It closes the inboard side of a wheel hub motor, turns with the drum and drives a brake disc. The axle stands still. Datum: the drum's end face; "out" points away from the motor.

- Drum: 124 bore, 140 outside; its rim may be tapped.
- Bearing 20 x 42 x 12, from 10 in to 2 out, with up to 500 N radial. Its outer ring turns.
- Lip seal 20 x 30 x 5, from 3 to 8 out.
- Magnetic encoder ring, bore 50.06, from 5 to 8.5 in.
- Brake disc with a 36.2 square hole, corners R4, from 10 to 15 out; it must slide along the axis and pass 12 N m.
- Brake body, bore 48 and outside 94, begins 8 out and stands still.
- Wet floors: no water may enter at the drum joint.
- Two per robot, 1000 a year.

The bearing must run true to the drum, so the spigot and the bearing seat are turned in one chucking, from aluminium 6061 bar.

The spigot is 123.94 in diameter and 5 long, with a groove for an O-ring that seals the joint. The bearing seat is 0.02 under 42, because the outer ring turns and would creep in a loose seat. The outer ring stands on a shoulder of 36 bore, which keeps the bearing 1 off the seal; the seal goes in first, from the motor side. The boss outside the bearing is 50 in diameter and also centres the encoder ring.

The flange is 4 thick, which leaves 4 to the brake body. Six M4 screws on a 132 circle hold it to the drum's 8 mm rim.

Further out, a nose of 46 diameter clears the brake's bore by 1 all round. A 36 square, 6 long, is milled on it, so the 5 mm disc is driven over its full thickness and can still slide. The nose cuts the square's corners round, which clears the disc's R4 corners.

CAD program (build123d, mm):

```python
"""Hub cover. Z = 0 is the middle of the wheel; the drum's end face is at Z = -26, and out is -Z."""

import math
from build123d import *

WHEEL_W = 52
DRUM_D = 140
DRUM_BORE = 124
COVER_T, COVER_BOSS_D, COVER_PCD, COVER_SCREWS = 4, 50, 132, 6
COVER_NOSE_D, COVER_BACK, SQUARE = 46, -41, (36, 6)  # the square drives the brake's disc
INNER_BEARING = (20, 42, 12)
INNER_SEAT_END = -16
SEAL, SEAL_Z = (20, 30, 5), -34
O_GROOVE = (121.6, 2)
HUB_BACK = -WHEEL_W / 2
COVER_HOLES = [(COVER_PCD / 2 * math.cos(a), COVER_PCD / 2 * math.sin(a)) for a in (k * math.tau / COVER_SCREWS for k in range(COVER_SCREWS))]
CLEAR = {3: 3.4, 4: 4.5, 5: 5.5, 6: 6.6, 8: 9}
INNER_SEAT_Z = INNER_SEAT_END - INNER_BEARING[2]
N7 = 0.02  # an N7 seat for a turning outer ring, under its nominal size
INNER_SEAT_R = (INNER_BEARING[1] - N7) / 2
COVER_SPIGOT_R, COVER_SPIGOT_Z, COVER_GROOVE_Z = DRUM_BORE / 2 - 0.03, HUB_BACK + 5, HUB_BACK + 1.4
COVER_INNER_SIDE = [(COVER_BOSS_D / 2 - 0.5, INNER_SEAT_END), (COVER_BOSS_D / 2, INNER_SEAT_END - 0.5), (COVER_BOSS_D / 2, COVER_SPIGOT_Z), (COVER_SPIGOT_R - 0.5, COVER_SPIGOT_Z),
                    (COVER_SPIGOT_R, COVER_SPIGOT_Z - 0.5), (COVER_SPIGOT_R, HUB_BACK), (DRUM_D / 2, HUB_BACK)]
COVER_OUTER_SIDE = [(DRUM_D / 2, HUB_BACK - COVER_T), (COVER_NOSE_D / 2, HUB_BACK - COVER_T), (COVER_NOSE_D / 2, COVER_BACK + 1), (COVER_NOSE_D / 2 - 1, COVER_BACK)]
COVER_BORE = [(SEAL[0] / 2 + 1, COVER_BACK), (SEAL[0] / 2 + 1, SEAL_Z), (SEAL[1] / 2, SEAL_Z), (SEAL[1] / 2, SEAL_Z + SEAL[2]), (18, SEAL_Z + SEAL[2]), (18, INNER_SEAT_Z),
              (INNER_SEAT_R, INNER_SEAT_Z), (INNER_SEAT_R, INNER_SEAT_END - 0.5), (INNER_SEAT_R + 0.5, INNER_SEAT_END)]


def turned(profile):
    """A solid of revolution about Z, from its (radius, z) corners."""
    with BuildPart() as piece:
        with BuildSketch(Plane.XZ):
            Polygon(*profile, align=None)
        revolve(axis=Axis.Z)
    return piece.part


def cut_through(points, d, plane=Plane.XY):
    """Round holes right through the part that is being built."""
    with Locations(*[plane.location * Pos(*p) for p in points]):
        Cylinder(d / 2, 300, mode=Mode.SUBTRACT)


def ring(bore, outside, length):
    return turned([(bore / 2, 0), (outside / 2, 0), (outside / 2, length), (bore / 2, length)])


with BuildPart() as cover:
    add(turned([*COVER_INNER_SIDE, *COVER_OUTER_SIDE, *COVER_BORE]))
    with Locations((0, 0, COVER_GROOVE_Z)):
        add(ring(O_GROOVE[0], DRUM_BORE + 1, O_GROOVE[1]), mode=Mode.SUBTRACT)
    with BuildSketch(Plane.XY.offset(COVER_BACK)):
        Circle(COVER_NOSE_D)
        Rectangle(SQUARE[0], SQUARE[0], mode=Mode.SUBTRACT)
    extrude(amount=SQUARE[1], mode=Mode.SUBTRACT)
    cut_through(COVER_HOLES, CLEAR[4])

result = cover.part
```
